A small cart's wheel turns on a fixed 3 mm steel shaft, and this piece holds that shaft to the cart's clear acrylic wall. The wall is 3 mm thick with an 8 mm hole. Measured outward from its outer face, the shaft's tip lies at 2.7 mm, and a crank piece fixed on the shaft ends at 15.7 mm and should bear on this part. The shaft has a flat 1.1 mm from its axis along that whole length. The wheel must come off with one hand tool from above, and must not turn its shaft in use. Lifting the cart by a wheel loads the outer end with 0.26 N·m. The shafts on both sides of the cart must lie in one line. Yearly need: 10.

The wall is acrylic, so I turn the mount from acrylic bar and solvent-cement it on. A 19 mm flange, 2.5 mm thick, spreads the moment over the wall. Its spigot is 7.7 mm in the 8 mm hole, so two mounts can be threaded on one straight rod and cemented in line.

The body is 12 mm across and 15.7 mm long, which brings its nose up to the crank piece and sets the wheel's distance. The bore is 3.05 mm and holds 13 mm of shaft.

An M3 set screw, 9 mm from the wall, bears on the flat from above; it stops the shaft from turning and is the only thing to loosen. Its hole makes the weakest section of the body. With about 124 mm³ of section modulus left there, 260 N·mm gives 2 MPa.

The model, in FreeCAD:

```python
"""Axle mount. From the wall's outer face toward the wheel; the set screw comes in from +y."""

import FreeCAD as App
import Part
from FreeCAD import Vector

LEAD_IN = 0.3
TAPE_T, STRETCH, WORKING_LAYERS = 0.5, 3.5, 14
LAYERS, LAYER_T = WORKING_LAYERS + 2, TAPE_T / STRETCH ** 2
LEAF_T = 0.025
LAYER_PITCH = LAYER_T + LEAF_T
FILM_T = LAYERS * LAYER_PITCH - LEAF_T
RIM_W = 10.2
WHEEL_W = RIM_W + FILM_T
SCREW_D = 3
CRANK_BEARING_Z = 12.5
ECCENTRIC_FLANGE_H = 0.8
ECCENTRIC_Z = CRANK_BEARING_Z - ECCENTRIC_FLANGE_H
ECCENTRIC_H = 5.8
PANEL_T = 3
WHEEL_GAP = 22  # from wall to film
MOUNT_L, MOUNT_D, MOUNT_BORE = WHEEL_GAP + WHEEL_W - ECCENTRIC_Z - ECCENTRIC_H, 12, 3.05
MOUNT_FLANGE_D, MOUNT_FLANGE_T = 19, 2.5
SPIGOT_HOLE_D, SPIGOT_PLAY = 8, 0.3
SET_SCREW_Z = 9


def top_edges(part):
    top = max(e.CenterOfMass.z for e in part.Edges)
    return [e for e in part.Edges if abs(e.CenterOfMass.z - top) < 1e-4]


def circles(part, d):
    return [e for e in part.Edges if isinstance(e.Curve, Part.Circle) and abs(e.Curve.Radius - d / 2) < 1e-4]


mount = Part.makeCylinder(MOUNT_FLANGE_D / 2, MOUNT_FLANGE_T)
mount = mount.multiFuse([
    Part.makeCylinder(MOUNT_D / 2, MOUNT_L),
    Part.makeCylinder((SPIGOT_HOLE_D - SPIGOT_PLAY) / 2, PANEL_T, Vector(0, 0, -PANEL_T)),
]).removeSplitter()
mount = mount.cut(Part.makeCylinder(MOUNT_BORE / 2, MOUNT_L + PANEL_T + 2, Vector(0, 0, -PANEL_T - 1)))
spigot_edges = sorted(circles(mount, SPIGOT_HOLE_D - SPIGOT_PLAY), key=lambda e: e.CenterOfMass.z)
mount = mount.makeChamfer(LEAD_IN, top_edges(mount) + spigot_edges[:1])
mount = mount.cut(Part.makeCylinder(SCREW_D / 2, MOUNT_D, Vector(0, 0, SET_SCREW_Z), Vector(0, 1, 0)))

result = mount
Part.show(result)
```
